In the right side of a console frame, a sloping bar touches its neighbours at two mitres that have no screws. This brace must hold it from inside. Coordinates are distance back from the frame's front and height above the bench.

All bars are 30 x 30 mm with M5 slot nuts on their middle lines. The sloping bar's top face runs from (0, 200) to (262, 370). Behind it a level bar continues at height 355. A cross bar at the front has its rear face at 30 and its middle at 181. The inner faces of the sloping and level bars are flush.

A second cross bar fills 269 to 299 at heights 340 to 370. Foam covers the upper 5.5 mm of the sloping bar's inner face. At 299 a partition ends 4 mm from the bars.

With pots behind and someone leaning, bending reaches 29 N m. Forty a year.

All the bars can be reached from one flat plate if its front end is folded round to the cross bar. I cut it by laser from 3 mm DC01 steel, bend it once and zinc plate it. At 3 mm it still passes the end of the partition with 1 mm to spare.

The plate has two 5.5 mm holes for each bar: at the slope, at the level bar and in the 52 mm flange. Two screws a bar stop it from turning, which the open mitres cannot do.

The arm along the slope is at least 55 mm deep. Under the second cross bar 32 mm remain; 29 N m there gives 57 MPa. The level bar's screws must each grip 29/0.04 = 725 N, to be tested.

Its upper edge lies 6 mm below the top of the sloping bar, clear of the foam. A notch goes round the second cross bar, with 2 mm below it and 8 mm behind.

The part in FreeCAD (millimetres):

```python
"""Right knee plate."""

import math
import FreeCAD as App
import Part
from FreeCAD import Vector

AFT = Vector(0, 1, 0)
CLEAR = {3: 3.4, 4: 4.5, 5: 5.5, 6: 6.6, 8: 9}
PANEL_T = 3


def grid(xs, ys, z):
    return [(x, y, z) for x in xs for y in ys]


BAR = 30
CONSOLE_HIGH = 370
KNEE_Z = 200
SLOPE = 33
FRONT_BAR_Z, TOP_BAR_Y, TOP_BAR_Z = 181, (284, 511), CONSOLE_HIGH - BAR / 2
KNEE_TOP_SCREWS, KNEE_SLOPE_SCREWS, KNEE_FLANGE_SCREWS, KNEE_FLANGE, KNEE_DEEP = (330, 370), (90, 240), (20, 40), 52, 60


def outline(corners):
    """A flat face through corners (x, y), or (x, y, radius) where one is rounded."""
    points = [Vector(corner[0], corner[1], 0) for corner in corners]
    starts, ends, arcs = [], [], []
    for i, (corner, point) in enumerate(zip(corners, points)):
        if len(corner) > 2 and corner[2]:
            radius = corner[2]
            back = (points[i - 1] - point).normalize()
            ahead = (points[(i + 1) % len(points)] - point).normalize()
            half = back.getAngle(ahead) / 2
            reach = radius / math.tan(half)
            start, end = point + back * reach, point + ahead * reach
            middle = point + (back + ahead).normalize() * (radius / math.sin(half) - radius)
            arcs.append(Part.Arc(start, middle, end).toShape())
        else:
            start = end = point
            arcs.append(None)
        starts.append(start)
        ends.append(end)
    edges = []
    for i, arc in enumerate(arcs):
        edges.append(Part.LineSegment(ends[i - 1], starts[i]).toShape())
        if arc:
            edges.append(arc)
    return Part.Face(Part.Wire(edges))


def rods(d, points, way, long):
    return [Part.makeCylinder(d / 2, long, Vector(*point), way) for point in points]


def on_slope(along, below):
    """(y, z) of a point along the slope from the knee, and below its top face."""
    cos, sin = math.cos(math.radians(SLOPE)), math.sin(math.radians(SLOPE))
    return along * cos + below * sin, KNEE_Z + along * sin - below * cos


def knee_screws():
    return [(y, TOP_BAR_Z) for y in KNEE_TOP_SCREWS] + [on_slope(along, BAR / 2) for along in KNEE_SLOPE_SCREWS]


side = 1

low, high, bend, inner = FRONT_BAR_Z - BAR / 2, FRONT_BAR_Z + BAR / 2, BAR + 2 * PANEL_T, -side * PANEL_T
behind_top, under_top, end, top = TOP_BAR_Y[0] + BAR / 2 + 8, CONSOLE_HIGH - BAR - 2, KNEE_TOP_SCREWS[1] + BAR / 2, CONSOLE_HIGH - 4

# the upright plate, drawn as (y, z)
web = outline([(bend, low), (KNEE_DEEP, low, 10), (TOP_BAR_Y[0], top - KNEE_DEEP, 10), (end, top - KNEE_DEEP, 3), (end, top, 3), (behind_top, top, 2), (behind_top, under_top, 2),
               (255, under_top, 2), (*on_slope(262, 6), 2), (*on_slope(50, 6), 2), (bend + 4, high), (bend, high)])
web.Placement = App.Placement(Vector(0, 0, 0), App.Rotation(Vector(0, 1, 0), Vector(0, 0, 1), Vector(1, 0, 0), "ZXY"))
web = web.extrude(Vector(inner, 0, 0))

# the bent flange; its inside radius is one thickness
flange = outline([(-side * KNEE_FLANGE, BAR), (0, BAR, 2 * PANEL_T), (0, bend + 1),
                  (inner, bend + 1), (inner, BAR + PANEL_T, PANEL_T), (-side * KNEE_FLANGE, BAR + PANEL_T)])
flange.translate(Vector(0, 0, low))
flange = flange.extrude(Vector(0, 0, high - low))

plate = web.fuse(flange).removeSplitter()
holes = rods(CLEAR[5], [(0, y, z) for y, z in knee_screws()], Vector(-side, 0, 0), PANEL_T)
holes += rods(CLEAR[5], grid([-side * x for x in KNEE_FLANGE_SCREWS], [BAR], FRONT_BAR_Z), AFT, PANEL_T)
plate = plate.cut(holes)

result = plate
Part.show(result)
```
